The stationary foot of a robot's turning camera head is also a flameproof cable chamber. Heights are from the pedestal's top face, on the pan axis.

- Pedestal: a pilot 141.7 across and 8 high, with an O-ring; four M8 threads on a 182 circle.
- A fixed spindle, 45 across, leaves through the top. Its 76 mm flange seats from below at height 79, with four M6 screws on a 61 circle.
- The turning hub, 139.7 across, starts at height 100.
- One M20 × 1.5 cable entry, level, at height 57: six full threads, and a flat seat for a 28 mm washer 79 from the axis.
- Test pressure 1.64 MPa; a head of 34 kg.
- Outdoors; 50 a year.

This is a round pot, open below, so I turn it from 304 bar, with the fits for pilot and spindle on one axis. Stainless keeps the flameproof joint faces free of rust without paint.

Pressure hardly loads the wall: 1.64 × 71 / 10 = 12 MPa at its thinnest. The cable entry sets it. Outside, the pot is 162 across, and a 2 deep spot face gives the washer its flat. With the pilot's 142 bore all the way up, only 8 of thread would remain, or five turns. Above height 40 the bore therefore steps in to 138, which leaves 10 and six full turns.

The roof is 20 thick. It guides the spindle and takes M6 threads 9.5 deep that stay blind. The top ends at 99, 1 under the hub. A flange 200 across and 18 thick carries four M8 screws; the test loads each with 26 / 4 = 6.5 kN.

The model, in build123d:

```python
"""Head base."""

import math
from build123d import *

CLEAR = {3: 3.4, 4: 4.5, 5: 5.5, 6: 6.6, 8: 9, 10: 11}  # clearance holes, ISO 273
ENTRY = 20
WASHER_RIM = 28
PEDESTAL_TOP = 526
BASE_D, BASE_TOP, BASE_FLANGE, BASE_FLANGE_T, BASE_PCD, BASE_ENTRY_Z, BASE_SPOT = 162, 625, 200, 18, 182, 583, 2
BASE_BORE = 142
BASE_ROOF = 20
BASE_UPPER_BORE, BASE_STEP = 138, 40  # above this step the wall is thick enough for six threads in the entry
PAN_SEAL = (45, 62, 7)
SPINDLE_PCD = 61
UP = (Align.CENTER, Align.CENTER, Align.MIN)
X, Y, Z = Vector(1, 0, 0), Vector(0, 1, 0), Vector(0, 0, 1)


def at(point, z_dir=Z, x_dir=None):
    return Location(Plane(point, x_dir or (Y if abs(z_dir.X) > 0.9 else X if abs(z_dir.X) < 0.1 else Z), z_dir))


def on_circle(pcd, count, start=0):
    return [(pcd / 2 * math.cos(math.radians(start + 360 * k / count)), pcd / 2 * math.sin(math.radians(start + 360 * k / count))) for k in range(count)]


def half_section(*corners):
    """The sketch of a turned piece, through corners (diameter, z), or (diameter, z, chamfer)."""
    with BuildSketch(Plane.XZ) as shape:
        Polygon(*[(c[0] / 2, c[1]) for c in corners], align=None)
        for d, z, size in (c for c in corners if len(c) > 2):
            chamfer(shape.vertices().sort_by_distance((d / 2, z, 0))[0], size)
    return shape.sketch


def holes(d, depth, way, points):
    """Holes that begin at points and run along way."""
    with Locations(*[at(point, way) for point in points]):
        Cylinder(d / 2, depth, align=UP, mode=Mode.SUBTRACT)


high, bore = BASE_TOP - PEDESTAL_TOP, PAN_SEAL[0]
entry = (BASE_D / 2, 0, BASE_ENTRY_Z - PEDESTAL_TOP)
with BuildPart() as base:
    revolve(half_section((BASE_BORE, 0, 1), (BASE_FLANGE, 0, 0.5), (BASE_FLANGE, BASE_FLANGE_T, 1.5), (BASE_D, BASE_FLANGE_T), (BASE_D, high, 2), (bore, high, 0.5),
                         (bore, high - BASE_ROOF, 1), (BASE_UPPER_BORE, high - BASE_ROOF), (BASE_UPPER_BORE, BASE_STEP, 0.5), (BASE_BORE, BASE_STEP)), Axis.Z)
    holes(CLEAR[8], BASE_FLANGE_T, Z, on_circle(BASE_PCD, 4, 45))
    holes(6, 9.5, Z, [(*p, high - BASE_ROOF) for p in on_circle(SPINDLE_PCD, 4, 45)])
    holes(WASHER_RIM + 2, BASE_SPOT, -X, [entry])
    holes(ENTRY, 15, -X, [entry])

result = base.part
```
